This is the front end wall of a rack electronics box, and it carries the front panel and two handles. Measure from the middle of the box's underside, at the wall's outer face. The wall stands inside a sheet tray 441.6 mm wide, with a floor 1.2 mm thick and inner corners of 1.2 mm radius; the tray's top edges leave an opening 400 mm wide. The lid lies at 110 mm height. M4 handle screws come at 210 mm to each side, 18 and 94 mm up. M5 screws come through the tray's sides 11 mm behind the face, 15 and 95 mm up, and through the lid 161 mm to each side, 14 mm back. An M4 earth stud goes at 196 mm to the right, 60 mm up. Each handle may be pulled with 80 N. The tray is powder coated. We need 25 a year.

The wall has to take screws from three directions, so I fold it from one sheet with a flange at each side and one on top, all 22 mm deep. Laser cutting and bending need no tooling of their own. The sheet is 2 mm DC01, since the handles pull on it.

Outside it is 441 mm wide, which leaves 0.3 mm at each side for both coats of powder and for scatter in the bends. The side flanges start 2.6 mm up, just over the tray's inner corner radius, which ends at 2.4. The top flange is 396 mm wide and drops between the tray's top edges with 2 mm at each end. The flanges don't meet at the corners, so nothing needs welding.

The flange holes are 6.4 mm, for pressed-in M5 nuts, because 2 mm of sheet is too thin for an M5 thread. The handle holes are 4.5 mm clearance holes, and the earth stud presses into a 4 mm hole. Powder insulates, and a coat under the earth wire's tag could leave the wall and its handles without an earth. So the stud is pressed in before coating, and its thread and a 12 mm circle round it on the inner face are masked. The tag's ring is 9 mm across and lies wholly on bare steel.

CAD program (CadQuery, mm):

```python
"""Front plate."""

import math

import cadquery as cq

CLEAR = {3: 3.4, 4: 4.5, 5: 5.5, 6: 6.6, 10: 11.0}
CLINCH_HOLE = {3: 4.2, 4: 5.4, 5: 6.4}
FOOT_H = 7
PANEL_Z = 63
BOX_W, BOX_H = 444, 110  # 449.5 over the side screws, for the rack's opening of 450
SHEET = 1.2
FRONT_SHEET = 2  # carries the handles
FLANGE_W = 22
INSIDE_W = BOX_W - 2 * SHEET
END_FIT = 0.3  # at each side of an end wall, for two coats of powder and the brake's scatter
END_W = INSIDE_W - 2 * END_FIT
END_TOP_W, END_GAP = 396, 0.2
END_SIDE_LOW = 2.6
SIDE_SCREW_IN, SIDE_SCREW_Z = 11, (15, 95)
LID_END_X, LID_END_IN = 161, 14
HANDLE_X = 210
HANDLE_PITCH = 76
HANDLE_AT = [(s * HANDLE_X, k * HANDLE_PITCH / 2) for s in (-1, 1) for k in (-1, 1)]
STUD_D = 4
EARTH_X = 200
END_STUD_AT = (EARTH_X - 4, 60)  # pressed in before coating; its thread and a 12 mm circle on the inner face are masked


def end_blank(sheet):
    """End wall of the box with its outer face at y = 0 and three flanges toward +y, bent at a radius of one thickness."""
    outer = 2 * sheet
    top = BOX_H - outer
    low = SHEET + END_GAP
    wall = cq.Workplane("XY", origin=(0, 0, low)).box(
        END_W - 2 * outer, sheet, top - low, centered=(True, False, False)
    )

    side_h = top - END_SIDE_LOW
    inside = (
        cq.Workplane("XY", origin=(0, sheet, END_SIDE_LOW))
        .box(END_W - 2 * sheet, FLANGE_W, side_h, centered=(True, False, False))
        .edges("|Z and <Y")
        .fillet(sheet)
    )
    sides = (
        cq.Workplane("XY", origin=(0, 0, END_SIDE_LOW))
        .box(END_W, FLANGE_W, side_h, centered=(True, False, False))
        .edges("|Z and <Y")
        .fillet(outer)
        .cut(inside)
    )

    c = math.sqrt(0.5)
    top_flange = (
        cq.Workplane("YZ")
        .moveTo(0, top)
        .threePointArc((outer - outer * c, top + outer * c), (outer, BOX_H))
        .lineTo(FLANGE_W, BOX_H)
        .lineTo(FLANGE_W, BOX_H - sheet)
        .lineTo(outer, BOX_H - sheet)
        .threePointArc((outer - sheet * c, top + sheet * c), (sheet, top))
        .close()
        .extrude(END_TOP_W / 2, both=True)
    )

    side_holes = (
        cq.Workplane("YZ")
        .pushPoints([(SIDE_SCREW_IN, z) for z in SIDE_SCREW_Z])
        .circle(CLINCH_HOLE[5] / 2)
        .extrude(BOX_W, both=True)
    )
    lid_holes = (
        cq.Workplane("XY", origin=(0, 0, BOX_H))
        .pushPoints([(-LID_END_X, LID_END_IN), (LID_END_X, LID_END_IN)])
        .circle(CLINCH_HOLE[5] / 2)
        .extrude(-sheet)
    )
    return wall.union(sides).union(top_flange).cut(side_holes).cut(lid_holes)


def front_holes():
    return [(CLEAR[4], [(x, PANEL_Z - FOOT_H + z) for x, z in HANDLE_AT]), (STUD_D, [END_STUD_AT])]


plate = end_blank(FRONT_SHEET)
for d, places in front_holes():
    plate = plate.cut(cq.Workplane("XZ").pushPoints(places).circle(d / 2).extrude(-FRONT_SHEET))

result = plate
```
